A motor's rotor, 4.9 kg and good for 2,500 rpm, has to be balanced in two planes by taking metal away. Neither its magnets nor its thin core sheets may be drilled, so each end of the core gets a part for it.
- Shaft seat: 40.04 mm across, steel, with a straight knurl.
- The core's end face is 75.6 mm across and has twelve 9 mm holes on a 54 mm circle. They should be closed.
- The magnets begin at 36 mm from the axis. The part mustn't draw off their flux.
- The front one fills the 4 mm between a shaft collar and the core; behind the core 5 mm of seat is free.
- It must still be tight at 120 °C.
- 10,000 a year.

A plain disc does all of this: 70 mm outside, 40 mm in the bore, 4 mm thick, turned from tube. Both ends use the same ring.

Tightness when hot picks the material. Aluminium is easier to drill and not magnetic, but it outgrows the shaft by 40 × 11.5e-6 = 0.00046 mm/K and would lose its 0.04 mm fit after 87 K, below 120 °C. Mild steel grows with the shaft. On a smooth seat its pressure would be about 69 MPa and the hoop stress at the bore about 136 MPa, which S235 stands. The knurl bears on its crests only, and they give a little, so the mean pressure is lower.

Since steel is magnetic, the ring stops at 35 mm radius, 1 mm inside the magnets. It still covers the core's holes, which reach out to 31.5 mm. A 6 mm spot at 30 mm radius, made with a 118° drill whose point stops 3 mm deep, removes about 0.4 g, or 12 g mm. The depth counts to the point: 3 mm at full diameter would take the point 4.8 mm deep, through the ring and into the core. The edges have 0.5 mm chamfers, which also start the ring on its seat.

The model, in build123d:

```python
"""Balance ring."""

from math import acos, sin, tan
from build123d import *

LEAD_IN = 0.5
RING_D, RING_T = 70, 4
CORE_SEAT = 40


def rounded(corners):
    """Start, middle and end of the arc at each corner of a closed outline; a sharp corner has no middle."""
    points, turns = [Vector(*c[:2]) for c in corners], []
    for k, corner in enumerate(corners):
        here = points[k]
        if len(corner) == 2:
            turns.append((here, None, here))
            continue
        back, on = (points[k - 1] - here).normalized(), (points[(k + 1) % len(points)] - here).normalized()
        half, radius = acos(back.dot(on)) / 2, corner[2]
        turns.append((here + back * radius / tan(half), here + (back + on).normalized() * (radius / sin(half) - radius), here + on * radius / tan(half)))
    return turns


def outline(corners, plane=Plane.XY):
    """A sketch through corners (x, y) or (x, y, radius)."""
    with BuildSketch(plane) as sketch:
        with BuildLine():
            turns = rounded(corners)
            for (start, middle, end), following in zip(turns, turns[1:] + turns[:1]):
                if middle is not None:
                    ThreePointArc(start, middle, end)
                Line(end, following[0])
        make_face()
    return sketch.sketch


def section(corners):
    """Half a section (r, z) of a round piece."""
    return outline(corners, Plane.XZ)


def ring(inner, outer, z0, z1):
    return section([(inner / 2, z0), (outer / 2, z0), (outer / 2, z1), (inner / 2, z1)])


# Of steel, so that its fit stays as the rotor warms, and inside the magnets, so that it takes none of their flux
# It closes the core, and is spot-drilled when the rotor is balanced
with BuildPart() as disc:
    revolve(ring(CORE_SEAT, RING_D, 0, RING_T), Axis.Z)
    chamfer(disc.edges().filter_by(GeomType.CIRCLE), LEAD_IN)

result = disc.part
```
